- Job: spread the light of an LED sheet evenly over a triangular window, 234 mm along its base and 328 up its upright edge, in a kiosk's front.
- In front lie a pierced steel mask and, flush with it, a steel frame carrying M4 weld studs. The LED sheet lies behind.
- Studs, from the window's square corner: (25, -21), in two equal steps to (274.8, -21), then in four equal steps to (25, 328.7). At its root each has a flange 5.5 across and 1 high, which this part must clear.
- Spacers 9 mm across clamp it at the studs.
- A rail stands 6 mm outside the upright edge.
- It must back the mask against pushing hands, and live with swings of 20 K either way.
- Yearly need: 150.

Opal acrylic scatters light through its whole thickness, so the LED sheet can lie right against it. I take 4 mm, which fills the space between mask and LED sheet solidly; a push on the mask goes straight through.

Acrylic grows about 0.07 mm per metre and kelvin. Over the 430 mm between the farthest studs, 20 K makes 0.6 mm, or 0.3 at each end. Holes of 6.2 mm leave 0.35 all round the studs' flanges, so the pane can't jam and crack. The 9 mm spacers still cover the holes.

The pane reaches 32 mm past the base and the diagonal, to take the seven studs, but only 4 past the upright, because of the rail. Its sharp top is cut off and the corners are rounded to 4 mm, as points chip. It is laser cut from sheet, which leaves clean edges.

The model, in OpenSCAD:

```openscad
// Bottom left diffuser.

$fn = 96;

STUD_HOLE = 6.2;  // clears a weld stud's flange
SLOPE = 1.4;  // rise over run of the diagonal
FIELD_WIDTH = 234;
HEX_BORDER = 4;
DIFFUSER_T = 4;
MASK_LAP = 10;
LIGHT_LAP = 32;
LIGHT_STUD_FIRST = 25;
LIGHT_STUD_PITCH = 130;
LIGHT_STUD_OFF = (MASK_LAP + LIGHT_LAP) / 2;
CORNER_R = 4;
eps = 0.1;

// A honeycomb field about its square corner, with each edge moved out by the amount given.
function triangle(width, side = 0, base = 0, diagonal = 0) =
    let (reach = width + diagonal * norm([1, SLOPE]) / SLOPE)
    [[-side, -base], [reach + base / SLOPE, -base], [-side, SLOPE * (reach + side)]];

// Evenly spaced along a field's base and up its diagonal.
function field_studs(width) =
    let (points = triangle(width, -LIGHT_STUD_FIRST, LIGHT_STUD_OFF, LIGHT_STUD_OFF))
    [
        points[0],
        for (i = [0:1])
            let (a = points[i], b = points[i + 1], n = ceil(norm(b - a) / LIGHT_STUD_PITCH))
            for (k = [1:n]) a + (b - a) * k / n
    ];

// A field with a lap along its base and its diagonal, and its tip cut off.
module light_outline(width, side) {
    points = triangle(width, side, LIGHT_LAP, LIGHT_LAP);
    top = SLOPE * width + LIGHT_LAP;
    polygon([
        points[0],
        points[1],
        [(points[2][1] - top) / SLOPE - side, top],
        [-side, top]
    ]);
}

module light_plate(width, thickness, hole) {
    difference() {
        linear_extrude(thickness)
            offset(r = CORNER_R) offset(delta = -CORNER_R)
                light_outline(width, HEX_BORDER);
        for (p = field_studs(width))
            translate([p[0], p[1], -eps])
                cylinder(d = hole, h = thickness + 2 * eps);
    }
}

translate([0, DIFFUSER_T, 0])
    rotate([90, 0, 0])
        light_plate(FIELD_WIDTH, DIFFUSER_T, STUD_HOLE);
```
